The pump of a small pool cleaner needs a rotor that moves about 58 L/min at 3,300 rpm. The motor can hold 50 mN m and gives 165 mN m if it stalls.

Heights are measured up from the floor of the pump chamber:
- Water enters through a 22 mm hole in that floor, on the shaft's axis, and leaves sideways into a spiral that starts at 20 mm radius.
- The chamber's roof is at 15 mm.
- The shaft comes down from the roof. Its end is 3 mm in diameter with a flat, 2.5 mm across, and has an M3 thread from 7.5 mm down to the tip. The rotor is clamped on it between a washer whose face is at 13 mm and another at 6 mm, with a lock nut below.
- Seen from above it turns clockwise.
- Fine sand and hair get through; the water is chlorinated.

It is fitted to the shaft from below, then lowered with it into the chamber through a 35 mm opening. Quantity: 60,000 a year.

The flow is large and the pressure low, so I want tall blades and an open underside that hair can leave. The rotor is a 32 mm disc, 2 mm thick, with six blades hanging from it. They are about 10 mm tall and run 0.8 mm above the chamber's floor. They begin at 9.5 mm radius, near the edge of the inlet, and sweep back to about 22° at the tip for clockwise rotation.

The hub is 8.4 mm across and 7 mm long, exactly the space between the washers. Its bore has a flat to match the shaft, with 0.03 mm of play. The flat bears on plain shaft over only 5.3 mm, between the bore's lead-in and the thread. At 50 mN m the flat's edge presses with about 3 × 50/(5.3 × 1.12²) = 23 MPa, ignoring the clamping, and a stall raises that to 74 MPa for a moment. That is near the strength of glass-filled polypropylene, but as the edge yields the load spreads, toward 2 × 165/(5.3 × 1.12²) = 50 MPa. Plain polypropylene would creep, so it has 30 percent glass. Polypropylene also withstands pool chlorine.

All blades draw from one half of the mould, without slides, and taper slightly toward their free edges.

CAD program (build123d, mm):

```python
"""Impeller, the same way up as in the pump. The chamber's floor is at z = 79.5 (DECK_Z)."""

import math
from build123d import *

THIN = 2.0
DRAFT = 1.0
RIB_DRAFT = 0.6
DECK_Z = 79.5
IMPELLER_D = 32
BLADES = 6
SEAT_D = 3
SHAFT_FLAT = 2.5
HUB_Z = (85.5, 92.5)


def tan(angle):
    return math.tan(math.radians(angle))


def polar(r, angle):
    return r * math.cos(math.radians(angle)), r * math.sin(math.radians(angle))


def post(at, d, z0, z1, draft=RIB_DRAFT):
    """A round boss or hole, d across at z0 and narrowing toward z1."""
    plane, height = Plane((at[0], at[1], z0), z_dir=(0, 0, z1 - z0)), abs(z1 - z0)
    return Solid.make_cone(d / 2, d / 2 - height * tan(draft), height, plane) if draft else Solid.make_cylinder(d / 2, height, plane)


def mouth(at, d, z, way, size=0.4):
    """The lead-in of a hole that starts at z and runs up (way 1) or down."""
    return post(at, d + 2 * size + 0.2, z - way * 0.1, z + way * (size + 0.2), 45)


def block(x, y, z):
    return Solid.make_box(abs(x[1] - x[0]), abs(y[1] - y[0]), abs(z[1] - z[0]), Plane((min(x), min(y), min(z))))


def drawn(face, z0, z1, draft=DRAFT):
    """A face drawn from z0 to z1, narrowing by the draft."""
    solid = Solid.extrude(Pos(0, 0, z0) * face, (0, 0, z1 - z0))
    sides = [f for f in solid.faces() if f.bounding_box().size.Z > 1e-3]
    return solid.draft(sides, Plane((0, 0, z0), z_dir=(0, 0, z1 - z0)), draft) if draft else solid


def shaft_flat(grow, z0, z1):
    return post((0, 0), SEAT_D + 2 * grow, z0, z1, 0).cut(block((SHAFT_FLAT - SEAT_D / 2 + grow, 5), (-5, 5), (z0 - 1, z1 + 1)))


r, (low, high) = IMPELLER_D / 2, HUB_Z
with BuildPart() as impeller:
    add(post((0, 0), IMPELLER_D, high, high - THIN))
    add(post((0, 0), 8.4, high - 1, low, 2))
    with BuildSketch(mode=Mode.PRIVATE) as blade:
        with BuildLine():
            back = ThreePointArc(polar(9.5, 0), polar(12, 18.5), polar(r - 1.7, 37))    # swept back to about 22 degrees at the tip
            face = ThreePointArc(polar(10.7, -6), polar(13.3, 14), polar(r - 0.3, 34))
            Line(back @ 0, face @ 0)
            Line(back @ 1, face @ 1)
        make_face()
    with PolarLocations(0, BLADES):
        add(drawn(blade.face(), high - 1, DECK_Z + 0.8, RIB_DRAFT))
    add([shaft_flat(0.015, low, high), mouth((0, 0), SEAT_D, high, -1, 0.2)], mode=Mode.SUBTRACT)

result = impeller.part
```
